A threaded retaining ring is wanted for the end cap of an underwater aluminium tube.

The tube's end face is the datum. Outside it has an M106 × 1.5 male thread 32 mm long, then a relief to 36 mm, then the full 110 mm diameter. The cap's flange, 103 mm across and 10 mm thick, lies on the end face. A 92 mm boss stands 5 mm above the flange and must stay reachable, since connectors are screwed into it.

- Sea pressure holds the cap in. On a hot deck the air inside pushes it out with about 50 N, and the ring must resist that.
- No thread may be left open to knocks.
- It sits in sea water against anodised aluminium and must not start corrosion.
- It must come loose after a season, with a pin spanner if need be.
- 40 a year.

Fifty newtons is very little for a thread of this size, so corrosion decides the material. PVC is an insulator and doesn't rust. The ring is turned and threaded from thick-walled tube.

A 5 mm lip with a 92.5 mm hole passes the boss and bears on the flange. Behind it a chamber 107 mm across and 12 mm long clears the flange and gives the threading tool its run-out. The M106 × 1.5 thread follows to the open end.

At 50.5 mm overall, the ring reaches 35.5 mm past the tube's end face. That covers the whole 32 mm thread and ends over the relief. The outside is 114 mm, which leaves 4 mm of wall over the thread. Four holes, 4 mm across and only 1.5 mm deep, take a pin spanner without piercing that wall.

The model, in CadQuery:

```python
"""Rear ring. z runs from the lip's outer face to the open end; the tube's end face lies at z = 15."""

import cadquery as cq

RING_D = 114
REAR_RING_L = 50.5
RING_LIP = 5
METER_THREAD = 106
METER_BOSS = 92
REAR_FLANGE = 10


def spanner_holes(length):
    hole = cq.Workplane("YZ", origin=(RING_D / 2 - 1.5, 0, length - 10)).circle(4 / 2).extrude(5)
    holes = cq.Workplane("XY")
    for a in (0, 90, 180, 270):
        holes = holes.add(hole.rotate((0, 0, 0), (0, 0, 1), a))
    return holes.vals()


length = REAR_RING_L
flange = REAR_FLANGE

relief = RING_LIP + flange + 2
bore_r = (METER_BOSS + 0.5) / 2
ring_r = RING_D / 2
thread_r = METER_THREAD / 2
relief_r = (METER_THREAD + 1) / 2

part = (
    cq.Workplane("XZ")
    .polyline([
        (bore_r, 0.5), (bore_r + 0.5, 0),
        (ring_r - 1.5, 0), (ring_r, 1.5),
        (ring_r, length - 1), (ring_r - 1, length),
        (thread_r + 0.8, length), (thread_r, length - 0.8),
        (thread_r, relief), (relief_r, relief),
        (relief_r, RING_LIP), (bore_r, RING_LIP),
    ])
    .close()
    .revolve(360, (0, 0, 0), (0, 1, 0))
)
for hole in spanner_holes(length):
    part = part.cut(cq.Workplane(obj=hole))

result = part
```
